A hook locks the folding arm of a cargo drone, and it turns on this pin. The hook is 53.4 mm wide with a 10 mm bore. It lies between two cheeks 54 mm apart and 78 mm over their outsides, bored 11 mm in one and 9 mm in the other, on an axis 0.4 mm below the hook's. The locked hook pulls with 1.8 kN. From outside and without dismantling, the pin must shift the hook along the arm by a few tenths of a millimetre, to set that pull and take up wear, and then stay put. It goes in from the side of the larger bore. Rain and dust reach it. Each aircraft has four, so 240 a year.

Turning the pin should move the hook, so its middle is eccentric: 9.95 mm in diameter and 0.4 mm off the journals. A 35° turn shifts the hook by 0.4 × sin 35° = 0.23 mm, and a quarter turn by the full 0.4 mm.

The journals are 10.95 and 8.95 mm. The eccentric reaches 5.38 mm from their axis, less than the large journal's 5.48 mm, so the pin slides in through the 11 mm bore in one piece.

The head is 15 mm across with two flats at 13 mm for a spanner. An M8 thread at the other end takes a locknut that holds the setting.

In double shear 1.8 kN makes 14 MPa on the small journal. I turn it from 42CrMo4 and nickel plate it: first the middle, then both journals in offset jaws.

The model, in FreeCAD:

```python
"""Latch pin. The latch turns on its eccentric middle: turned by its flats and locked by its nut, it sets the fold's preload and takes up wear."""

import FreeCAD as App
import Part
from FreeCAD import Vector

FOLD_FLAT = 39
CHEEK_IN = 27
PIN_D = 10
PIN_FIT, PIN_HEAD_D, PIN_HEAD, PIN_THREAD = 0.05, 15, 3, 13
ADJUST, JOURNALS = 0.4, (11, 9)  # the latch pin's eccentricity, and its seats at head and nut


def spin(points):
    """Revolves (radius, z) points about z."""
    corners = [Vector(r, 0, z) for r, z in points]
    face = Part.Face(Part.makePolygon(corners + corners[:1]))
    return face.revolve(Vector(0, 0, 0), Vector(0, 0, 1), 360)


PIN_GRIP = 2 * FOLD_FLAT - 0.3


def pin_profile(tip_d, head_d):
    """From the threaded tip up to the head, which bears at z = 0; a pin with two diameters steps between the cheeks."""
    small, large, tip, cheek = (tip_d - PIN_FIT) / 2, (head_d - PIN_FIT) / 2, -PIN_GRIP - PIN_THREAD, CHEEK_IN - FOLD_FLAT
    step = [(small, cheek), (large, cheek)] if large > small else []
    return [(0, tip), (3.2, tip), (4, tip + 0.8), (4, -PIN_GRIP), (small, small - 4 - PIN_GRIP), *step, (large, 0),
            (PIN_HEAD_D / 2, 0), (PIN_HEAD_D / 2, PIN_HEAD - 1), (PIN_HEAD_D / 2 - 1, PIN_HEAD), (0, PIN_HEAD)]


PIN_FLATS, PIN_RELIEF_D, PIN_RELIEF = 13, 6.3, 2
CRANK_FROM, CRANK_TO = CHEEK_IN - FOLD_FLAT, 0.2 - CHEEK_IN - FOLD_FLAT


def make_fold_pin(tip_d=PIN_D, head_d=PIN_D):
    pin = spin(pin_profile(tip_d, head_d))
    relief = spin([(PIN_RELIEF_D / 2, -PIN_GRIP), (PIN_D, -PIN_GRIP), (PIN_D, -PIN_GRIP - PIN_RELIEF), (PIN_RELIEF_D / 2, -PIN_GRIP - PIN_RELIEF)])
    flats = Part.makeBox(PIN_FLATS, PIN_HEAD_D * 2, 4 * PIN_GRIP, Vector(-PIN_FLATS / 2, -PIN_HEAD_D, -2 * PIN_GRIP))
    return pin.cut(relief).common(flats)


stepped = make_fold_pin(*JOURNALS[::-1])
crank = Part.makeCylinder((PIN_D - PIN_FIT) / 2, CRANK_FROM - CRANK_TO, Vector(0, ADJUST, CRANK_TO))

result = stepped.fuse(crank).removeSplitter()
Part.show(result)
```
